Each track of a small crawler is tensioned by sliding its front idler forward. This part carries the idler's axle inside the track beam. Sizes are from the axle's centre, at the working setting.

- Axle: M20 bolt, clamped through part and beam. The idler is 154 mm in diameter, and its hub with spacers is 90.2 mm long.
- Beam: a channel open below, 100 mm wide inside, its roof 50 mm up. The roof is open 62 mm wide over the idler, back to 96 mm behind the axle, and has a window 34 mm wide for the lug below, from 228 to 314 mm behind the axle.
- Front roller: axis 161 mm behind and 29 mm down, 130 mm in diameter, 68 mm wide, with 32 mm spacers on its axle.
- A pushing lug, 30 mm wide, stands on the part 268 mm behind the axle. Its screw is 81 mm above the axle.
- The part slides back 34 mm to free the track.
- Setting load 1,470 N. The clamped axle passes higher peaks to the beam.
- Mud and water. 600 a year.

The part must straddle a wheel and still slide in a channel, so it is a channel itself: 4 mm S235, laser-cut and folded, 99 mm wide. That leaves 0.5 mm to the beam on each side and 91 mm inside for the 90.2 mm hub. Its web lies 0.5 mm under the beam's roof.

The web starts 102 mm behind the axle, which clears the idler's rim by about 35 mm. Ahead of it only two legs remain, 44 mm deep round the 20.5 mm holes. Behind, the flanges' lower edge rises to axle height, so they pass over the front roller's spacers.

The screw pushes 81 mm above the axle and tips the fork, whose tail then bears up against the beam. The neck at the web's front is 22 mm deep in each flange. Direct stress there is 1,470 / 176 = 8 MPa, and bending brings it to about 50 MPa.

The weak place is the web at the lug's foot. The screw pushes 31.5 mm above it, which puts 1,470 x 31.5 = 46,300 N mm on 4 mm sheet. Taken as a round plate 91 mm across, held at its edge, with a stiff middle of 24 mm for the welded foot, the web is bent to about 3.2 x 46,300 / (45.5 x 4²) = 200 MPa. But the web ends 22 mm behind the lug and is free there, so the true stress is higher. S235 yields at 235 MPa, so expect the foot to start to yield at the setting load.

The web still holds. Yielded right through, the sheet carries 235 x 4² / 4 = 940 N mm on each millimetre of width, so 46,300 / 940 = 49 mm of the 91 mm ahead of the lug takes the whole moment. The lug may lean a little when the track is first tightened, and the screw takes that up.

The part in FreeCAD (millimetres):

```python
"""Idler fork. The axle's centre lies at x = -418, y = 0, z = 122; the front is toward -x, and z is the height above the ground."""

import math
import FreeCAD as App
import Part
from FreeCAD import Vector

CLEAR = {4: 4.5, 6: 6.6, 8: 9, 10: 11, 12: 13, 16: 16.5, 20: 20.5}  # holes for bolts
TREAD_H = 15
CARCASS_T = 13
BAR_H = 17
GROUND_RUN = TREAD_H + CARCASS_T
IDLER_X = -418
IDLER_D = 154
IDLER_Z = GROUND_RUN + BAR_H + IDLER_D / 2
AXLE_D = 20
BEAM_T = 4
FORK_W, FORK_X, FORK_TOP = 99, (-444, -316, -128), 171.5


def outline(corners):
    """A face through corners (x, y) or (x, y, radius)."""
    stops = []
    for k, corner in enumerate(corners):
        a, b, c = (Vector(p[0], p[1], 0) for p in (corners[k - 1], corner, corners[(k + 1) % len(corners)]))
        if len(corner) == 2:
            stops.append((b, None, b))
            continue
        u, v = (a - b).normalize(), (c - b).normalize()
        half = u.getAngle(v) / 2
        run = corner[2] / math.tan(half)
        stops.append((b + u * run, b + (u + v).normalize() * (corner[2] / math.sin(half) - corner[2]), b + v * run))
    edges = []
    for (start, middle, end), (following, _, _) in zip(stops, stops[1:] + stops[:1]):
        if middle is not None:
            edges.append(Part.Arc(start, middle, end).toShape())
        if (following - end).Length > 1e-6:
            edges.append(Part.LineSegment(end, following).toShape())
    return Part.Face(Part.Wire(edges))


half, (nose, crotch, tail) = FORK_W / 2, FORK_X
inner = half - BEAM_T

# The folded sheet, its section drawn in y and z
fork = outline([
    (half, 100), (half, FORK_TOP, 2 * BEAM_T), (-half, FORK_TOP, 2 * BEAM_T), (-half, 100),
    (-inner, 100), (-inner, FORK_TOP - BEAM_T, BEAM_T), (inner, FORK_TOP - BEAM_T, BEAM_T), (inner, 100),
]).extrude(Vector(0, 0, tail - nose))
fork.Placement = App.Placement(Vector(nose, 0, 0), App.Rotation(Vector(1, 1, 1), 120))

# The side view, drawn in x and z
side = outline([
    (nose, 100, 14), (crotch - 60, 100, 20), (crotch - 20, 122, 20), (tail, 122),
    (tail, FORK_TOP + 1), (crotch, FORK_TOP + 1), (crotch, 144, 5), (nose, 144, 14),
]).extrude(Vector(0, 0, FORK_W + 2))
side.Placement = App.Placement(Vector(0, half + 1, 0), App.Rotation(Vector(1, 0, 0), 90))
fork = fork.common(side)

axle_hole = Part.makeCylinder(CLEAR[AXLE_D] / 2, FORK_W + 2, Vector(IDLER_X, -half - 1, IDLER_Z), Vector(0, 1, 0))
fork = fork.cut(axle_hole)

result = fork.removeSplitter()
Part.show(result)
```
